Grip on smooth floors and thin carpet decides whether a 1.8 kg robot cleaner can cross a door strip. Its two drive wheels need tyres, 100,000 a year.
- The wheel's rim is 53 mm across and 16 mm wide, with straight edges.
- Round the rim's middle run six ribs, each 50° long, 2 mm wide and up to 0.8 mm high, with 10° gaps.
- The axle stands 30 mm above the floor.
- Each wheel carries up to 8 N and pulls up to 6.7 N. The tyre must not creep round the rim.
- It is fitted by hand, without glue, and must come off again for replacement.
- It must run quietly on tiles.

Natural rubber grips dry floors well and stretches over the ribs by hand. The tyre is pressed in a mould that parts at its middle.

The bore is 52.8 mm on a 53 mm rim, so it sits lightly stretched. That alone would let it creep, so six pockets in the bore take the rim's ribs, each half a degree longer than its rib. The pull goes through the ribs' ends, and the ribs also keep the tyre from walking sideways.

Outside it is 60 mm across, which sets the axle at 30 mm. Each side has 24 grooves, 2.8 mm wide and 1.1 mm deep, open at the edge so that the mould halves draw them. The two rows are staggered by half a pitch. One row's block meets the floor while the other's groove does, which keeps the running smooth. Over the ribs, at least 1.6 mm of rubber remains under a groove.

The model, in build123d:

```python
"""Tyre. Staggered tread blocks; pockets take the hub's ribs"""

from build123d import *

DRAFT = 0.6
WHEEL_D = 60
WHEEL_W = 16
RIM_D = 53
TREADS = 24
RIM_RIBS = 6


def prism(outline, z0, z1, draft=DRAFT):
    """An outline, true at z0, extruded to z1 and narrowing on the way."""
    with BuildPart() as feature:
        extrude([f if f.normal_at().Z > 0 else -f for f in outline.faces()], amount=abs(z1 - z0), taper=draft)
    return Pos(0, 0, z0) * (feature.part if z1 > z0 else feature.part.mirror(Plane.XY))


def plan(x0, x1, y0, y1, r=0, grow=0):
    with BuildSketch() as outline:
        with Locations(((x0 + x1) / 2, (y0 + y1) / 2)):
            if r:
                RectangleRounded(x1 - x0 + 2 * grow, y1 - y0 + 2 * grow, r + grow)
            else:
                Rectangle(x1 - x0 + 2 * grow, y1 - y0 + 2 * grow)
    return outline.sketch


def block(limits, z0, z1, r=0, grow=0, draft=DRAFT):
    """A rib, pad or pocket between limits x0, x1, y0, y1."""
    return prism(plan(*limits, r, grow), z0, z1, draft)


def turned(profile, radii=None):
    """A profile of (radius, height) revolved about z; radii rounds corners by their numbers."""
    with BuildPart() as feature:
        with BuildSketch(Plane.XZ) as half:
            Polygon(*profile, align=None)
            for k, r in (radii or {}).items():
                fillet(half.vertices().sort_by_distance(profile[k])[0], r)
        revolve(axis=Axis.Z)
    return feature.part


def rim_ribs(mid, play=0):
    """The ribs round the rim that key the tyre; play is in degrees."""
    r, arc = RIM_D / 2, 300 / RIM_RIBS + play
    with BuildPart() as rib:
        with BuildSketch(Plane.XZ):
            Polygon((r - 0.5, mid - 1), (r + 0.7, mid - 1), (r + 0.8, mid), (r + 0.7, mid + 1), (r - 0.5, mid + 1), align=None)
        revolve(axis=Axis.Z, revolution_arc=arc)
    return [Rot(0, 0, 360 / RIM_RIBS * k - arc / 2) * rib.part for k in range(RIM_RIBS)]


r, half = RIM_D / 2 - 0.1, WHEEL_W / 2
with BuildPart() as tyre:
    add(turned([(r, -half), (WHEEL_D / 2 - 0.6, -half), (WHEEL_D / 2, 0.6 - half), (WHEEL_D / 2, half - 0.6), (WHEEL_D / 2 - 0.6, half), (r, half)]))
    add(rim_ribs(0, 0.5), mode=Mode.SUBTRACT)
    for side, start in ((1, 0), (-1, 180 / TREADS)):
        with PolarLocations(0, TREADS, start):
            add(block((WHEEL_D / 2 - 1.1, WHEEL_D / 2 + 1, -1.4, 1.4), side * half, side * 0.5), mode=Mode.SUBTRACT)

result = tyre.part
```
